- Wheel of a servo's second compound gear, running over a fixed hood that covers the motor's pinion.
- Datum: the wheel's axis and the underside of its teeth; heights upward, mm.
- Hood inside it: 7.5 diameter up to 1.3, then 4.4 diameter up to 3.5. On it lies a thrust washer, 3.5 diameter, up to 3.7.
- Carries a steel pinion, ground to 4.03 from 3.7 to 5.4. The pinion's lower end, not the wheel, must take the thrust.
- Driven by a 13-tooth steel pinion, module 0.3, 20 degrees, shift +0.45, on 9.0 centres, up to 1.7. Above it on that axis turns a gear of 6.32 diameter.
- Other wheels pass below −0.6 and above 6.0; this one may lift by 0.25.
- Reduction 46 to 13; 91 mN m at stall; 2,500 rpm; greased.
- One per servo, 20,000 a year.

The teeth must sit low, beside the driving pinion, while the pinion it carries starts above the hood. So the wheel is a hat: a toothed rim 1.3 mm thick, a 10 mm crown 5.4 mm high, and an 8.0 mm recess that clears the hood by 0.25 mm all round.

The crown's wall is 1.0 mm. It passes the 6.32 mm gear on the next axis with 9 − 5 − 3.16 = 0.84 mm to spare. The recess is 3.8 mm deep, which leaves the pinion 0.1 mm proud to take the thrust. The web above is 1.6 mm thick, with a 4.0 mm bore for a 0.03 mm press fit.

Brass turns and hobs cleanly in this thin shape. Rim, crown and bore are turned in one chucking, so the teeth run true to the pinion. Flank wear against the steel pinion is to be tested.

CAD program (FreeCAD, mm):

```python
"""Second wheel. Shaped like a hat, to run over the fixed hood."""

import math
import FreeCAD as App
import Part
from FreeCAD import Vector

FLOOR_Z, FLOOR_T = 21.7, 1.1
FLOOR_TOP = FLOOR_Z + FLOOR_T
HOOD_BOSS_TOP = 28.4
PRESSURE_ANGLE = 20
BACKLASH = 0.025


class Gear:
    def __init__(self, module, teeth, shift, backlash=BACKLASH):
        self.module, self.teeth, self.shift, self.backlash = module, teeth, shift, backlash


SECOND_WHEEL = Gear(0.3, 46, 0.08)
FIRST_FACE = 1.0
SECOND_FACE = 1.3
OUTPUT_FACE = 3.5
SECOND_BORE = 4.0
HAT_D, HAT_RECESS_D = 10, 8
LEAD_IN = 0.2
EDGE = 0.1
BUSH_FLANGE_T = 0.3
WASHER_T = 0.2
GEAR_GAP = 0.6
PINION_PROUD = 0.1
DECK_BUSH_Z = FLOOR_TOP + 0.1
FIRST_PINION_Z = DECK_BUSH_Z + BUSH_FLANGE_T
FIRST_WHEEL_Z = FIRST_PINION_Z + PINION_PROUD
SECOND_WHEEL_Z = FIRST_WHEEL_Z + FIRST_FACE + GEAR_GAP
OUTPUT_WHEEL_Z = SECOND_WHEEL_Z + SECOND_FACE + GEAR_GAP
THIRD_WHEEL_Z = OUTPUT_WHEEL_Z + OUTPUT_FACE + GEAR_GAP
SECOND_PINION_Z = HOOD_BOSS_TOP + WASHER_T
HAT_H, HAT_RECESS_DEPTH = THIRD_WHEEL_Z - GEAR_GAP - SECOND_WHEEL_Z, SECOND_PINION_Z + PINION_PROUD - SECOND_WHEEL_Z


def polar(radius, degrees):
    return Vector(radius * math.cos(math.radians(degrees)), radius * math.sin(math.radians(degrees)), 0)


def tip_d(gear):
    return gear.module * (gear.teeth + 2 + 2 * gear.shift)


def side_view(points):
    """A polygon of (x, z) points on the XZ plane, through the wheel's axis."""
    corners = [Vector(x, 0, z) for x, z in points]
    return Part.Face(Part.makePolygon(corners + corners[:1]))


def tooth_gaps(gear):
    """The spaces between the involute teeth of a gear, with a tooth on +x."""
    m, angle = gear.module, math.radians(PRESSURE_ANGLE)
    pitch = m * gear.teeth / 2
    base, root, over = pitch * math.cos(angle), pitch - m * (1.25 - gear.shift), tip_d(gear) / 2 + 0.1 * m
    half_tooth = (m * (math.pi / 2 + 2 * gear.shift * math.tan(angle)) - gear.backlash) / (2 * pitch)

    def flank(radius, side):
        roll = math.acos(min(base / radius, 1))
        half_gap = math.pi / gear.teeth - half_tooth - (math.tan(angle) - angle) + (math.tan(roll) - roll)
        return polar(radius, side * math.degrees(half_gap))

    foot = root + 0.2 * m
    start = base if base > foot + 0.1 * m else foot
    middle = (start + over) / 2
    outline = [Part.Arc(flank(foot, 1), Vector(root, 0, 0), flank(foot, -1))]
    if start > foot:
        outline.append(Part.LineSegment(flank(foot, -1), flank(start, -1)))
    outline.append(Part.Arc(flank(start, -1), flank(middle, -1), flank(over, -1)))
    outline.append(Part.Arc(flank(over, -1), Vector(over, 0, 0), flank(over, 1)))
    outline.append(Part.Arc(flank(over, 1), flank(middle, 1), flank(start, 1)))
    if start > foot:
        outline.append(Part.LineSegment(flank(start, 1), flank(foot, 1)))
    gap = Part.Face(Part.Wire([curve.toShape() for curve in outline]))
    return [gap.rotated(Vector(0, 0, 0), Vector(0, 0, 1), (i + 0.5) * 360 / gear.teeth) for i in range(gear.teeth)]


tip, hat, recess, bore = tip_d(SECOND_WHEEL) / 2, HAT_D / 2, HAT_RECESS_D / 2, SECOND_BORE / 2
profile = side_view([(recess, 0), (tip, 0), (tip, SECOND_FACE - EDGE), (tip - EDGE, SECOND_FACE), (hat, SECOND_FACE), (hat, HAT_H - LEAD_IN), (hat - LEAD_IN, HAT_H),
                     (bore + EDGE, HAT_H), (bore, HAT_H - EDGE), (bore, HAT_RECESS_DEPTH), (recess, HAT_RECESS_DEPTH)])
# Start the revolution in a tooth gap, so that its seam splits no tooth
profile.rotate(Vector(0, 0, 0), Vector(0, 0, 1), 180 / SECOND_WHEEL.teeth)
wheel = profile.revolve(Vector(0, 0, 0), Vector(0, 0, 1), 360)
wheel = wheel.cut([gap.extrude(Vector(0, 0, SECOND_FACE)) for gap in tooth_gaps(SECOND_WHEEL)])

result = wheel
Part.show(result)
```
